Needed: 3,000 a year of the piece that holds a racing quadcopter's four arms down from above and carries the equipment at its tail.

Datum: aircraft centre, y toward the tail.
- The arms are 13 mm wide and lie on the diagonals. Each has M3 screws at radii 30 and 37 mm. Four more M3 screws stand on a 30.5 mm square. All twelve come up from below and must pull this piece down.
- Each arm is pushed up by 25 N at radius 147.5 mm.
- A circuit board stands on the square's four screws, its underside 3.5 mm above this piece.
- M3 posts stand on top at (±14.5, 34), (±15.25, 41.5) and (±14, 65).
- A 10 mm capacitor lies along y at x = -6.2, from y = 28.5 to 48.5. Two 3.8 mm battery leads pass near (10.5, 51). Both must be held down.
- Arms are changed often, so the screws are undone many times. It must resist vibration and outdoor use.

One flat plate does both jobs: four lobes cover the arm roots, and the sheet runs on to y = 69 as the tail deck. A separate deck would need its own joint.

The screws need threads that survive repeated arm changes, and 2.5 mm of aluminium gives an M3 screw only five turns. So the twelve holes are 4.25 mm, for clinch nuts pressed in from above. The usual M3 clinch nut has a shank of up to 4.22 mm and needs a hole of 4.25 to 4.33 mm; a 4.2 mm hole would be 0.02 mm too tight for the largest shank to enter. The screws then pull the nuts tighter into the plate. The nuts stand 1.5 mm high, which leaves 2 mm under the board for soft mounts.

The lobes reach about 42 mm from the centre, just past the outer screws, so the arms bear close to where they are held. Two pairs of 2 x 3.2 mm slots take cable ties for the capacitor and leads. The 20 mm centre hole saves about 2 g.

The outline is laser-cut from 6061 sheet, which needs no tool, and the nut holes are drilled to size.

The model, in CadQuery:

```python
"""Clamp plate. Clamps the arms from above, and runs on as the tail deck."""

import math
import cadquery as cq

M3_CLEAR = 3.2
PRESS_NUT_HOLE = 4.25  # +0.08/-0, for a shank of up to 4.22
LOWER_T = 2.5
WAIST_POST = (14.5, 34)
TAIL_POST = (14, 65)
STACK_PITCH = 30.5  # 30.5 x 30.5 board pattern
VTX_POST = (STACK_PITCH / 2, 41.5)
ARM_ANGLES = (-45, -135, 135, 45)  # front left, front right, rear right, rear left
ARM_BOLTS = (30, 37)
STACK_R = STACK_PITCH / math.sqrt(2)
CENTRE_HOLE = 20
ARM_LOBES = [(34, -25, 6), (19.5, -9.5, 18), (19.5, 9.5, 18), (34, 25, 6)]
CLAMP_EDGE = [(12, -22, 6), (25, -34, 6), *ARM_LOBES, (23, 37, 4), (23, 50, 5), (18, 58, 8), (18, 69, 4)]
CAP_D = 10
CAP_AT = (-6.2, 28.5)
TIE_T = 1
TIE_SLOT = (2, 3.2, 0.5)
LEAD_TIE_AT, LEAD_TIE_ANGLE, LEAD_PITCH = (10.5, 51), -55, 4  # takes the plug's pull off the solder
BATTERY_WIRE = 3.8


def pair(*points):
    """Each point and its twin on the other side."""
    return [(side * x, y) for x, y in points for side in (1, -1)]


def whole(half):
    """A symmetric outline from its left half."""
    return half + [(-x, y, r) for x, y, r in reversed(half)]


def on_arm(angle, along, across=0):
    c, s = math.cos(math.radians(angle)), math.sin(math.radians(angle))
    return along * c - across * s, along * s + across * c


def outline(corners):
    """A polygon with a radius at each corner."""
    points = [c[:2] for c in corners]
    sketch = cq.Sketch().polygon(points + points[:1])
    for x, y, r in corners:
        if r:
            sketch.reset().vertices(cq.selectors.NearestToPointSelector((x, y, 0))).fillet(r)
    return sketch.reset()


def tie_slots(at, angle, width):
    """The two slots of a cable tie around something of this width."""
    length, height, radius = TIE_SLOT
    return (
        cq.Workplane("XY")
        .rarray(width + TIE_T, 1, 2, 1)
        .rect(length, height)
        .extrude(LOWER_T)
        .edges("|Z")
        .fillet(radius)
        .rotate((0, 0, 0), (0, 0, 1), angle)
        .translate((*at, 0))
    )


STACK_HOLES = [on_arm(a, STACK_R) for a in ARM_ANGLES]
ARM_HOLES = [on_arm(a, r) for a in ARM_ANGLES for r in ARM_BOLTS]
NUT_HOLES = ARM_HOLES + STACK_HOLES
SHORT_POSTS = pair(WAIST_POST, TAIL_POST)
TIES = [((CAP_AT[0], (WAIST_POST[1] + VTX_POST[1]) / 2), 0, CAP_D),
        (LEAD_TIE_AT, LEAD_TIE_ANGLE, LEAD_PITCH + BATTERY_WIRE)]

plate = (
    cq.Workplane("XY")
    .placeSketch(outline(whole(CLAMP_EDGE)))
    .extrude(LOWER_T)
    .faces(">Z")
    .workplane(origin=(0, 0, LOWER_T))
    .hole(CENTRE_HOLE)
    .pushPoints(SHORT_POSTS + pair(VTX_POST))
    .hole(M3_CLEAR)
    .pushPoints(NUT_HOLES)
    .hole(PRESS_NUT_HOLE)
)
for at, angle, width in TIES:
    plate = plate.cut(tie_slots(at, angle, width))

result = plate
```
